A thin earphone cord leaves a hard plastic fin on a temple pod, and it would soon break at that edge.

Given, with heights from the fin's flat top:
- Cord: 1.0 mm across, soft jacket. A knot inside the pod takes its pull.
- Fin top: an oval 3.8 x 4.4 mm, whose outline should run on without a step.
- In its middle, a bore 1.9 mm across, narrowing to 1.8 mm at 4.8 mm depth; from there only the cord passes.
- The cord swings in every direction each time an earbud is put in or taken out.
- Sweat must not run down the bore.
- The part must stay in place without a tool or a fastener.
- Two per product, 60,000 a year.

The cord needs a support that gets softer along its way, so that no single point takes the whole bend. A tapered TPE sleeve does that. It starts with the fin's 3.8 x 4.4 mm oval and thins over 14 mm to 2.1 x 2.2 mm, where only about 0.55 mm of wall surrounds the cord.

Below it a shank, 1.7 mm across and 4.5 mm long, goes into the 1.9 mm bore, and two rings round it, 2.1 mm across, are pressed in. Their squeeze holds the part and keeps sweat out. Each ring's lower edge is tapered to start it in the hole. The rings need not carry the cord's pull, since the knot does.

A plain shank, 2.1 mm across all the way, would not go fully home. Squeezed TPE keeps its volume: such a shank has 11.7 mm³ of it round the cord, and the bore has room for only 9.1 mm³, so the sleeve would stand about 1 mm off the fin's top. Shortening it is no sure cure, since a plain shank must also stretch by about a third to fit, and the cord that it is moulded onto does not. At 1.7 mm the shank clears the bore, and only the rings are squeezed. They are 0.5 mm long, with their middles 1 mm and 2.5 mm below the fin's top. That makes 6.7 mm³ of shank and 0.9 mm³ of rings, 7.6 mm³ in all, and what the bore squeezes out of each ring has room beside it.

The sleeve is injection-moulded straight onto the cord, so its bore is the cord's own 1.0 mm, with no gap for the cord to rub in.

CAD program (CadQuery, mm):

```python
"""Strain relief. Moulded onto the cord, it carries the fin's outline on. Its shank's two rings are pressed into the fin, and a knot in the pod takes the cord's pull.
Heights here count from the pod's sloping top, at the fin's foot: the fin's flat top is at z = 6.5, and the shank points down from it."""

import cadquery as cq

FIN_ROWS = ((-3.4, 0.6, -2, 4.6, 11), (0, 0.3, -1.4, 4.2, 8.2), (3.2, 0.1, -0.4, 3.9, 5.7), (6.5, 0, 0, 3.8, 4.4))  # height, middle (x, y), width, length
FIN_H = FIN_ROWS[-1][0]
STEM_ROWS = (FIN_ROWS[-1], (13, -0.3, 0, 3, 3.3), (14, -0.25, 0, 2.8, 3), (15.5, -0.1, 0, 2.4, 2.5), (16.5, 0, 0, 2.2, 2.3), (20.5, 0, 0, 2.1, 2.2))
STEM_H = STEM_ROWS[-1][0]
CORD_D = 1
SHANK_D = 1.7  # clears the fin's bore, which narrows from 1.9 to 1.8
SHANK_L = 4.5
RING_D, RING_L, RING_TAPER = 2.1, 0.5, 0.2  # only the rings are squeezed
RINGS_AT = (1, 2.5)  # their middles, below the fin's top


def turned(*outline):
    """A solid about z from (diameter, z) points."""
    return cq.Workplane("XZ").polyline([(d / 2, z) for d, z in outline]).close().revolve(360, (0, 0, 0), (0, 1, 0))


def ring(depth):
    """A ring's outline on the shank, with its lower edge tapered to start it in the bore."""
    top, end = FIN_H - depth + RING_L / 2, FIN_H - depth - RING_L / 2
    return [(SHANK_D, top), (RING_D, top), (RING_D, end + RING_TAPER), (SHANK_D, end)]


def ovals(rows):
    return [
        cq.Wire.makeEllipse(length / 2, width / 2, cq.Vector(x, y, z), cq.Vector(0, 0, 1), cq.Vector(0, 1, 0))
        for z, x, y, width, length in rows
    ]


stem = cq.Workplane(obj=cq.Solid.makeLoft(ovals(STEM_ROWS), True))
shank = turned((0, FIN_H), (SHANK_D, FIN_H), *ring(RINGS_AT[0]), *ring(RINGS_AT[1]), (SHANK_D, FIN_H - SHANK_L), (0, FIN_H - SHANK_L))
cord = cq.Workplane("XY").circle(CORD_D / 2).extrude(1.5 * STEM_H, both=True)

result = stem.union(shank).cut(cord)
```
